- Side plate that supports the free end of a robot's wrist joint. The far end is driven and already centred by its own bearing.
- Datum: the joint's axis on the plate's inner face; x across, z up the arm, depth outward.
- Bearing: 30 × 37 × 4 ball bearing on the joint's journal, from 1 to 5 deep. The journal may be 0.1 off centre.
- Above: a block with a flat side from z 34.5 to 56, M4 threads at (±25, 40) and (±9, 49), and 3 mm dowels at (−23, 50) and (0, 39.5).
- A cover is screwed on outside with M3 at (±10, −24) and (14, 29).
- Room: 31.8 round the axis, inside the cover's skirt; 8 thick.
- Load: 300 N across the bearing at peak; no torque.
- Needed: 20 a year.

A tight bearing seat here would force the journal to one side, because the driven end already fixes the axis. I bore the seat to 37.2 mm, 0.2 over the bearing. The outer ring finds its own place and is bonded there when the screws are tight.

The seat is 5.3 mm deep in a plate of 6.5. The remaining 1.2 mm forms a shoulder round a 35 mm opening, which keeps the bearing from coming out. The 300 N is light for the 12.9 mm of metal left round the seat.

The plate is milled from 7075. Its lower end is a 31.5 mm radius round the axis, and the sides run up to a top 63 mm wide, which takes the four countersunk M4 screws. The two dowel holes are 0.03 mm over size, so the plate slides onto pins already in the block.

The part in CadQuery (millimetres):

```python
"""Idler cheek. Here the joint's axis lies at x = 0, z = -67, and the inner face at y = 38; depth runs towards +y."""

import math
import cadquery as cq

CLEAR = {2: 2.4, 2.5: 2.9, 3: 3.4, 4: 4.5, 5: 5.5, 6: 6.6, 8: 9}
SUNK_HEAD = 2.24  # of the thread's diameter
LEAD_IN = 0.4
IDLER_PLAY = 0.2  # on the seat of an idler bearing, which finds its own centre and is bonded there
DOWEL_FREE = 0.03  # reamed over size where a dowel slides
WRIST_IN = 38
WRIST_OUT = 44.5
CROSS, CHEEK_TOP, CHEEK_EYE = 67, -11, 31.5
IDLER_SEAT = 37 + IDLER_PLAY

CHEEK_SCREWS = [(-25, -27), (25, -27), (-9, -18), (9, -18)]
CHEEK_DOWELS = [(-23, -17), (0, -27.5)]
CHEEK_CAP_SCREWS = [
    (26 * math.cos(math.radians(a)), 26 * math.sin(math.radians(a)) - CROSS) for a in (-67.5, -112.5)
] + [(14, -38)]

thickness = WRIST_OUT - WRIST_IN
inner = cq.Workplane("XZ", origin=(0, WRIST_IN, 0))  # holes from here run towards +y
outer = cq.Workplane("ZX", origin=(0, WRIST_OUT, 0))  # sketches in z and x

plate = (
    inner
    .moveTo(CHEEK_EYE, -CROSS)
    .lineTo(CHEEK_EYE, CHEEK_TOP)
    .lineTo(-CHEEK_EYE, CHEEK_TOP)
    .lineTo(-CHEEK_EYE, -CROSS)
    .threePointArc((0, -CROSS - CHEEK_EYE), (CHEEK_EYE, -CROSS))
    .close()
    .extrude(-thickness)
    .edges("|Y and >Z")
    .fillet(4)
)

plate = (
    plate.copyWorkplane(outer)
    .pushPoints([(z, x) for x, z in CHEEK_SCREWS])
    .cskHole(CLEAR[4], SUNK_HEAD * 4, 90)
)
plate = plate.copyWorkplane(inner).pushPoints(CHEEK_DOWELS).hole(3 + DOWEL_FREE)
plate = plate.copyWorkplane(inner).pushPoints(CHEEK_CAP_SCREWS).hole(3)

# Seat of the 6706 bearing
plate = (
    plate.copyWorkplane(inner)
    .pushPoints([(0, -CROSS)])
    .cboreHole(35, IDLER_SEAT, 5.3)
    .faces("<Y")
    .edges(cq.selectors.RadiusNthSelector(-2))
    .chamfer(LEAD_IN)
)

result = plate
```
